A cryopump's colder displacer runs in this tube, sealed by slit rings that need an 18 mm bore. The tube joins two copper stations, one near 20 K and one near 77 K; it enters each by 8 mm, and the floors of the two sockets, bored to suit it, are 88 mm apart. The rings arrive from the 77 K end through an 18.3 mm hole. Helium inside reaches 27.6 bar with vacuum outside, no more than 0.5 W may leak along the tube, and a thermometer's capillary beside it leaves a radius of 14 mm free. Yearly need: 300.

Heat leak sets the material and the wall. Stainless steel conducts poorly at these temperatures: 304L passes about 300 W/m between 20 and 77 K. With a 1 mm wall the section is 60 mm², and over the 72 mm between the sockets the leak is 60e-6 × 300 / 0.072 = 0.25 W, half of what is allowed.

The same wall carries 2.76 × 9.5 / 1 = 26 MPa at full pressure, far below yield, so pressure does not ask for more. At 20 mm outside, the tube stays 4 mm clear of the capillary.

I turn it from drawn tube of 20 × 1.5, leaving stock in the bore for honing after the stations are brazed on, so the running surface is finished in line with its neighbours. At the warmer end the last millimetre opens from 18 to 18.6 mm. That is wider than the 18.3 mm hole before it, so the rings meet a slope and not an edge.

CAD program (FreeCAD, mm):

```python
"""Second cylinder."""

import FreeCAD as App
import Part
from FreeCAD import Vector

BORE_2 = 18
TUBE_2 = 20
STATION_1_Z = 160
STATION_SOCKET = 8
STATION_2_Z = 50
STATION_T = 6
SLEEVE_L, RUN_OUT = 24, 0.3  # depth of the colder station's own bore below the tube; widening of the tube's warmer end, on the radius
FLOOR_2_Z = STATION_2_Z + STATION_T
CYLINDER_2_Z = FLOOR_2_Z + SLEEVE_L
CYLINDER_2_L = STATION_1_Z + STATION_SOCKET - CYLINDER_2_Z

tube = Part.makeCylinder(TUBE_2 / 2, CYLINDER_2_L)
bore = Part.makeCylinder(BORE_2 / 2, CYLINDER_2_L - 1)
run_out = Part.makeCone(BORE_2 / 2, BORE_2 / 2 + RUN_OUT, 1, Vector(0, 0, CYLINDER_2_L - 1))

result = tube.cut(bore).cut(run_out)
Part.show(result)
```
